- Task: hang a downward camera with rangefinder below an aircraft's belly, low enough to look out past the landing skids.
- Datum: ground level, under the middle of the aircraft.
- Above: a flat nylon floor, 2 mm thick, with its underside at z = 149. It has 3.3 mm holes at (±30, ±30).
- Below: the camera, 90 g, with a 70 × 70 mm flange and holes at (±30, ±30). A part 44 mm square stands 22 mm up from the flange; the lens reaches 25 mm down.
- The lens must stay at least 50 mm above the ground.
- The skids lie at y = ±137, with their tops about 22 mm high.
- A cable rises through the middle.
- A 2 g touchdown gives about 2 N. Dust and damp; 80 a year.

I set the camera's flange at z = 81, which puts the lens at 56 mm, clear of the 50 mm limit. From there the skids stand only about 14° below the horizon. A camera fixed straight to the floor would see them at about 37°.

That makes the mount 68 mm high. It is an open square tube, 72 mm outside with 1.5 mm walls, so the camera's upper part and its cable fit inside. With 2 N to carry, the thin wall is ample. Sintered PA12 needs no tool for it.

In each corner a 9 mm post, 10 mm long, stands at the top and another at the bottom, merged with the wall. Pilot holes of 2.3 mm take tapping screws from both ends. A 78 mm rim, 2.5 mm thick, stiffens the lower edge.

The part in CadQuery (millimetres):

```python
"""Belly mount, upright as fitted; z = 0 is its lower face, 81 mm above the ground."""

import cadquery as cq

PLINTH_Z = 149
BELLY_W = 72
BELLY_Z = 81
BELLY_SCREW = 30
PILOT_HOLE = {2.2: 1.7, 2.9: 2.3}
SIDES = (1, -1)


def corners(x, y, centre=(0, 0)):
    return [(centre[0] + i * x, centre[1] + j * y) for i in SIDES for j in SIDES]


def pegs(d, length, points, z):
    return cq.Workplane("XY", origin=(0, 0, z)).pushPoints(points).circle(d / 2).extrude(length)


def slab(size, r):
    """A block standing on its place, with rounded upright corners."""
    return cq.Workplane("XY").box(*size, centered=(True, True, False)).edges("|Z").fillet(r)


height, posts = PLINTH_Z - BELLY_Z, corners(BELLY_SCREW, BELLY_SCREW)
result = (
    slab((BELLY_W, BELLY_W, height), r=8)
    .union(slab((BELLY_W + 6, BELLY_W + 6, 2.5), r=11))
    .cut(slab((BELLY_W - 3, BELLY_W - 3, height), r=6.5))
)
for z in (0, height - 10):
    result = result.union(pegs(9, 10, posts, z))
result = result.cut(pegs(PILOT_HOLE[2.9], height, posts, 0))
```
